Fasten a steel clasp plate permanently to the plastic wall of a box, with two fasteners per box and 200,000 a year.

- Stack, from outside: steel 0.8 mm, then plastic 4.9 mm. Holes are 2.6 mm throughout.
- Outside, the plate's edge is 3.5 mm from the hole's axis, and a moving clasp arm passes 4.0 mm from it. Fingers touch this side.
- Inside, the hole opens into a channel 5 mm wide and about 0.35 mm deep. Glass slides slide down past the wall, so nothing may stand out of the channel.
- A tool can reach the inside from the open top of the box.
- The clasp's spring pulls on the plate with up to 30 N, 3.2 mm below the line of the two holes. The plate tips about its top edge, 6.6 mm above that line, so each fastener carries 30 × 9.8 / 6.6 / 2 = 22 N. The plastic must not crack or creep.
- Damp cloths and ethanol wipes, 0 to 60 °C.

The shallow channel rules out a nut or a solid rivet's upset head. A semi-tubular rivet fits: its hollow end rolls outward under a punch with little force, which spares the plastic.

The shank is 2.5 mm, with 0.1 mm of play in the hole. Set, it grips 5.7 mm. The end is hollowed to 1.8 mm, and the rolled tail is 4 mm across and 0.35 mm thick, so it lies level with the wall. The tail bears on about 7.3 mm² of plastic beyond the hole, so 22 N gives 3 MPa. In the hollow section of 2.4 mm², the steel sees about 9 MPa.

The outer head is a smooth dome, 5.2 mm across and 1.8 mm high. It stays within the plate's edge and 1.4 mm clear of the moving arm.

C10C wire is soft enough to head, hollow and roll over. Nickel plating before setting protects it from wiping.

CAD program (build123d, mm):

```python
"""Rivet. As set: the head lies on z = 0, and the hollow tail is rolled over."""

from build123d import *

BASE_WALL = 2.7
PAD_T = 2.5
PLATE_T = 0.8
RIVET_HEAD = 5.2
RIVET_K = 1.8
RIVET_D = 2.5
RIVET_BORE = 1.8
RIVET_HOLLOW = 1.2
TAIL_D, TAIL_T = 4, 0.35  # rolled over inside the box
CHANNEL_DEPTH = 0.3
RIVET_GRIP = PLATE_T + PAD_T + BASE_WALL - CHANNEL_DEPTH

shank, bore, end = RIVET_D / 2, RIVET_BORE / 2, -RIVET_GRIP - TAIL_T
with BuildPart() as rivet:
    with BuildSketch(Plane.XZ):
        with BuildLine():
            Polyline((0, RIVET_K), (0, end + RIVET_HOLLOW), (bore, end + RIVET_HOLLOW), (bore, end), (TAIL_D / 2 - TAIL_T, end))
            TangentArc((TAIL_D / 2 - TAIL_T, end), (TAIL_D / 2, -RIVET_GRIP), tangent=(1, 0))
            Polyline((TAIL_D / 2, -RIVET_GRIP), (shank, -RIVET_GRIP), (shank, 0), (RIVET_HEAD / 2, 0))
            TangentArc((0, RIVET_K), (RIVET_HEAD / 2, 0), tangent=(1, 0))
        make_face()
    revolve(axis=Axis.Z)

result = rivet.part
```
